Background: a belt tensioner under a turntable's steel deck. This piece carries the idler's axle and is moved to set the belt. Datum: the axle, with x along the direction of adjustment; mm.

- It lies flat against the deck's underside and moves 4 either way.
- Axle: an M8 x 30 screw from below. Its tip stands 1 above this piece, in a slot that the deck has for it. It clamps the bearings' inner rings, whose top is 15 below the deck. A loose ring, made to suit, fills the gap.
- Two M6 screws into the deck, at x = 40 and 54 in mid-travel, lock it.
- A fixed block begins at x = 71. Its M5 jack screw, on the centre line and 5 below the deck, pushes towards the axle.
- The belt pushes the axle towards the jack screw, within 8° of x: 215 N as set, up to 870 N in a jam. The belt's middle runs 21.75 below the deck.
- 60 a year.

The belt pushes almost straight along the line of adjustment, so a plain bar with the axle at one end and the jack screw at the other takes the force, and the bending that comes with it. It is laser-cut from 8 mm S235, and the axle's hole is tapped.

The 8 mm thickness gives the M8 axle one diameter of thread. It also gives the jack screw a full face: the M5 point lies 2.5 to 7.5 mm below the deck, inside the edge. The belt pushes 17.75 mm below the bar's middle, so a jam bends the bar with 870 × 17.75 = 15.4 N m. Across the axle's hole, where 10 × 8 mm of steel is left (section modulus 107 mm³), that makes 145 MPa, or 156 MPa with the direct push, against a yield of 235 MPa.

One slot serves both clamp screws. It is 6.6 mm wide, and its end centres are 22 mm apart: the 14 mm between the screws plus 4 mm of travel each way. At 18 mm wide, the bar keeps 5.7 mm of steel on each side of the slot. The tail ends square at x = 67, which leaves 4 mm to the block for the full backward travel. The axle's end is round.

CAD program (CadQuery, mm):

```python
"""Idler slide. The jack screw pushes on its square tail."""

import cadquery as cq

CLEAR = {3: 3.4, 4: 4.5, 5: 5.5, 6: 6.6, 8: 9}
SLIDE_W = 18
SLIDE_T = 8
SLIDE_SCREWS_AT = (40, 54)
SLIDE_PLAY = 4
SLIDE_TAIL = 67

first, last = SLIDE_SCREWS_AT

slide = (
    cq.Workplane("XY")
    .moveTo(0, -SLIDE_W / 2)
    .lineTo(SLIDE_TAIL, -SLIDE_W / 2)
    .lineTo(SLIDE_TAIL, SLIDE_W / 2)
    .lineTo(0, SLIDE_W / 2)
    .threePointArc((-SLIDE_W / 2, 0), (0, -SLIDE_W / 2))
    .close()
    .extrude(SLIDE_T)
    .edges("|Z and >X")
    .fillet(3)
    .faces(">Z")
    .workplane(origin=(0, 0, 0))
    .hole(8)
    .moveTo((first + last) / 2, 0)
    .slot2D(last - first + 2 * SLIDE_PLAY + CLEAR[6], CLEAR[6])
    .cutThruAll()
)

result = slide
```
